A steering cylinder hangs on a ball stud, and the ball turns in two of these seats, one each side of the plane through its centre. Design one seat; 8,000 a year.

Measured from that plane: the steel socket has a 50 mm bore, held to 0.01 mm, and ends at a shoulder 13 mm away on the neck's side. On the other side the bore is open for assembly, and a steel spacer, clamped by the joint's cover, backs the second seat at the same 13 mm. The ball is 45.9 mm. The stud's neck is 29 mm, runs into the ball with a 4 mm fillet, and tilts 12 degrees any way.

The cylinder loads the ball with up to 39 kN, parallel to the plane and shared by both seats. The seats must not turn or work loose from -30 to 80 C, and must never grip the ball. The joint is greased once, for life.

Slow swinging under high load with one greasing suits phosphor bronze. The seat is turned from tube, with fit, ball face and butting face cut in one chucking, because all three have to agree.

The outside is 50.05 mm, so the press fit is 0.03 to 0.07 mm tight and holds the seat without a key. The ball face is a 46 mm sphere, 0.1 mm over the ball. Pressing in takes up about 0.04 mm of that and leaves the ball free.

The seat fills the 13 mm up to the shoulder or the spacer, which take the thrust as the loaded ball wedges the two seats apart. At full tilt the neck's fillet comes just short of its edge, so a taller seat would be struck. The pair offers 1,043 mm² to the load, a mean of 37 MPa.

A groove 1 mm wide, 8 mm from the centre plane, stores grease. The outer edge has a 0.3 mm chamfer.

CAD program (CadQuery, mm):

```python
"""Ball seat."""

import cadquery as cq

SEAT_BALL = 46
SOCKET_D = 50
SEAT_TO, GREASE_GROOVE = 13, (SEAT_BALL, 8, 1)  # two like seats, which the neck's fillet clears at full tilt
SEAT_PRESS, SEAT_EDGE = 0.05, 0.3  # they are pressed in until they butt at the equator
SEAT_D = SOCKET_D + SEAT_PRESS

groove_d, groove_z, groove_width = GREASE_GROOVE
groove = cq.Workplane("XY", origin=(0, 0, groove_z)).circle(groove_d / 2).extrude(groove_width)

seat = (
    cq.Workplane("XY")
    .circle(SEAT_D / 2)
    .extrude(SEAT_TO)
    .faces(">Z")
    .edges()
    .chamfer(SEAT_EDGE)
    .cut(cq.Workplane("XY").sphere(SEAT_BALL / 2))
    .cut(groove)
)

result = seat
```
